Welders change a torch's neck between shifts with gloves on and no tools. This part is the grip round the threaded brass insert that holds the neck. Heights are from the insert's top, downward.

- Insert: Ø46 outside, drawn smooth, 20 mm long, with an M40 x 1.5 thread inside. It carries welding voltage, so fingers must not reach its outside.
- Neck collar: Ø30, passes through below the insert and runs straight to about 55 mm. The nut turns round it.
- Torch housing: its underside is 5 mm above the insert, and 3 mm at a ring of Ø44 round its bore.
- Hand torque: about 5 Nm; the insert must never turn inside the grip.
- Heat: the neck may reach 100 to 145 °C at full duty, by estimate. Spatter.
- 500 a year.

Insulation and a firm hold on the brass come together if the grip is moulded round the insert. Flame-retardant PA6 with 30% glass is stiff enough and stands spatter.

The hold isn't safe yet: on a smooth insert only the plastic's shrinkage resists turning, and that slackens with heat. Before it is moulded in, the insert needs a diamond knurl of 1 mm pitch, Ø46 over the tips.

The body is 51 mm across, a wall of 2.5 mm over the insert that the draft thins to 2.2 mm at the insert's foot. Sixteen ribs bring it to Ø57. Each is 4.6 mm wide and 21 mm long, and tapers by 1° so the mould can open along the axis. At that size 5 Nm asks 175 N at the rim, spread over the hand.

A floor 2.5 to 3 mm thick closes under the insert, and a slimmer skirt of about Ø35 runs on to 51 mm, with at least 0.2 mm of play round the collar.

The material's limit is about 130 °C, within the estimated range, so a heat run has to confirm it.

CAD program (CadQuery, mm):

```python
"""Hand nut; z points up along the neck's axis, and the insert's top is at z = -110."""

import cadquery as cq

DRAFT = 1
NUT_D, NUT_ROOT, NUT_RIBS, NUT_Z, NUT_M, SKIRT_D, SKIRT_Z = 57, 51, 16, (-132, -110), 40, 35, (-161, -137)
SOCKET_FACE = -118
BRASS_D = 30

NUT_SEAT = SOCKET_FACE - 10

(low, top), (end, root), floor = NUT_Z, SKIRT_Z, NUT_SEAT - 2

# corners (diameter, z)
corners = [
    (NUT_M + 6, top),
    (NUT_D - 1, top),
    (NUT_D - 1.1, top - 2),
    (NUT_ROOT, top - 4.5),
    (NUT_ROOT - 0.6, low - 0.5),
    (SKIRT_D + 2.5, low - 1),
    (SKIRT_D + 0.8, root),
    (SKIRT_D - 0.4, end),
    (BRASS_D + 0.4, end),
    (BRASS_D + 1, floor),
    (NUT_M + 6, floor),
]
points = [(d / 2, z) for d, z in corners]
half_section = cq.Sketch().polygon(points + points[:1])
for k, radius in ((4, 1.5), (5, 1), (7, 1.2)):
    x, z = points[k]
    half_section = (
        half_section.reset()
        .vertices(cq.selectors.NearestToPointSelector((x, z, 0)))
        .fillet(radius)
    )
half_section.reset()

body = cq.Workplane("XZ").placeSketch(half_section).revolve(360, (0, 0, 0), (0, 1, 0))

rib_section = (
    cq.Sketch()
    .rect((NUT_D - NUT_ROOT) / 2 + 1.5, 4.6)
    .vertices()
    .fillet(1.6)
    .reset()
)
rib = (
    cq.Workplane(cq.Plane(origin=(0, 0, top), xDir=(1, 0, 0), normal=(0, 0, -1)))
    .placeSketch(rib_section)
    .extrude(top - low - 1, taper=DRAFT)
    .val()
)
ribs = (
    cq.Workplane("XY")
    .polarArray((NUT_D + NUT_ROOT) / 4 - 0.75, 0, 360, NUT_RIBS)
    .eachpoint(lambda loc: rib.moved(loc))
)

result = body.union(ribs)
```
